Design the bracket that holds a refrigerator door's upper pivot pin out in front of the cabinet. The pin's axis is the datum. The pin's body is 14 mm thick and must be held firmly and upright.

The cabinet's flat roof begins 42 mm behind the axis and has M6 threads beneath it, 72 and 104 mm behind the axis. A worktop lies over the roof, with a recess 44 mm wide and 18 mm high that ends 122 mm behind the axis and 32 mm ahead of it. The door pulls on the pin with about 25 N in any horizontal direction, 28 mm below the roof's surface. To set the gasket's pressure, the axis must shift by 1.5 mm toward or away from the cabinet. Left- and right-hand doors together need 4,500 a year, in a damp kitchen.

A flat bar is enough: stainless 304, 4 mm thick, 32 mm wide and 134 mm long. It stays inside the recess, with height left for the screw heads.

The weakest place is beside the pin's hole, where 17.8 mm of width remain. A pull of 25 N acts 30 mm below the bar's middle, which makes 750 N mm; divided by 47 mm³, that is 16 MPa. The thickness therefore has ample reserve, and it gives the pin 4 mm of seat. The pin goes into a 14.2 mm hole and is welded.

The two screw holes are slots 6.6 mm wide, drawn out by 3 mm along the bar. They give the 1.5 mm of adjustment each way, and the clamped screws hold the setting. The bar is symmetrical about its length, so one part serves both hands. It is laser-cut, with corners rounded to 5 mm, and needs no bending.

The part in OpenSCAD (millimetres):

```openscad
// Upper hinge.

$fn = 96;

M6_CLEAR = 6.6;
RAIL_Y = 46;
DOOR_FRONT = -60;
HINGE_IN = 18;
HINGE_END = 76;
UPPER_W = 32;
UPPER_T = 4;
HINGE_SET = 3;
HINGE_Y = DOOR_FRONT + HINGE_IN;
HINGE_SCREWS_Y = [RAIL_Y - 16, RAIL_Y + 16];
PIN_BODY_D = 14;
CORNER_R = 5;

module plate() {
    offset(r = CORNER_R)
        offset(delta = -CORNER_R)
            translate([-UPPER_W / 2, -UPPER_W / 2])
                square([UPPER_W, HINGE_END - HINGE_Y + UPPER_W / 2]);
}

module screw_slot() {
    hull()
        for (y = [-HINGE_SET / 2, HINGE_SET / 2])
            translate([0, y])
                circle(d = M6_CLEAR);
}

linear_extrude(UPPER_T)
    difference() {
        plate();
        circle(d = PIN_BODY_D + 0.2);
        for (y = HINGE_SCREWS_Y)
            translate([0, y - HINGE_Y])
                screw_slot();
    }
```
